Design the pinion on a robot's elbow motor. All distances are from the motor's mounting face, along its shaft.

- Shaft: 19 mm diameter, with a shoulder at 5.5 mm and its end at 40 mm. It has a 6 mm key and an M6 thread in the end.
- Mating wheel: module 1.5, 72 teeth, 20°, 72 mm from the shaft, its teeth from 31 to 49 mm.
- Housing bore: 74 mm diameter down to 41 mm, then 41 mm diameter down to 50 mm.
- Peak torque 13 N m, reversing; up to 4,200 rpm, in grease.
- Backlash of the pair: 0.1 mm.
- It must not work loose or shift along the shaft.
- Quantity: 300 a year.

With that wheel and centre distance the pinion has 24 teeth and measures 39 mm over the tips, which passes the 41 mm bore. The teeth run from 30 to 49 mm and cover the wheel's full face.

To stop it shifting, an end screw with a 24 mm washer draws the pinion against the shaft's shoulder. The washer sits in a 25 mm recess whose floor is at 40.5 mm, half a millimetre past the shaft's end, so it clamps the pinion and not the shaft. A 31 mm hub bridges the distance from the shoulder to the teeth.

Over the keyway's corners 3.5 mm of steel is left below the tooth roots, and 2.8 mm in the hub. The peak tooth force is 13 / 0.018 = 720 N, about 80 MPa in the root. 16MnCr5 is hobbed, broached and case-hardened, then ground in bore and flanks.

CAD program (CadQuery, mm):

```python
"""J3 pinion. Z = 0 is the motor's mounting face and the shaft points to -Z, so the brief's distances are negative here."""

import math
import cadquery as cq


def polar(r, angle):
    return r * math.cos(math.radians(angle)), r * math.sin(math.radians(angle))


LEAD = 0.5
KEYWAYS = {10: (3, 1.8, 1.4), 12: (4, 2.5, 1.8), 14: (5, 3, 2.3), 19: (6, 3.5, 2.8), 22: (6, 3.5, 2.8), 24: (8, 4, 3.3)}  # DIN 6885: width, depth in shaft and in hub
shaft, shaft_length, shoulder = 19, 40, 5.5
module, pinion, teeth_from, teeth_to, hub, recess = 1.5, 24, -30, -49, 31, 25
BACKLASH = 0.05


def hub_keyway(d, start, end):
    width, _, depth = KEYWAYS[d]
    length = d / 2 + depth
    return cq.Workplane("XY").workplane(offset=start).center(length / 2, 0).rect(length, width).extrude(end - start)


def spur_outline(plane, module, teeth):
    """Involute teeth of 20 degrees, the first on +X."""
    pitch = module * teeth / 2
    base, root, tip = pitch * math.cos(math.radians(20)), pitch - 1.25 * module, pitch + module
    involute = lambda r: math.degrees(math.tan(math.acos(min(base / r, 1))) - math.acos(min(base / r, 1)))
    half = lambda r: math.degrees((math.pi / 2 - BACKLASH / module) / teeth) + involute(pitch) - involute(r)
    radii = (root, pitch, tip)
    outline = plane.moveTo(*polar(root, -half(root)))
    for k in range(teeth):
        a = 360 * k / teeth
        rise, fall = [polar(r, a - half(r)) for r in radii], [polar(r, a + half(r)) for r in radii[::-1]]
        if k:
            outline = outline.lineTo(*rise[0])
        outline = outline.threePointArc(*rise[1:]).lineTo(*fall[0]).threePointArc(*fall[1:])
    return outline.close()


gear = spur_outline(cq.Workplane("XY").workplane(offset=teeth_to), module, pinion).extrude(teeth_from - teeth_to)
collar = cq.Workplane("XY").workplane(offset=teeth_from).circle(hub / 2).extrude(-shoulder - teeth_from)

result = (
    gear.union(collar)
    .faces(">Z").workplane(origin=(0, 0, 0)).hole(shaft)
    .faces(">Z").edges(cq.selectors.RadiusNthSelector(0)).chamfer(LEAD)
    .faces("<Z").workplane(origin=(0, 0, 0)).hole(recess, -shaft_length - 0.5 - teeth_to)
    .cut(hub_keyway(shaft, teeth_to, 0))
)
```
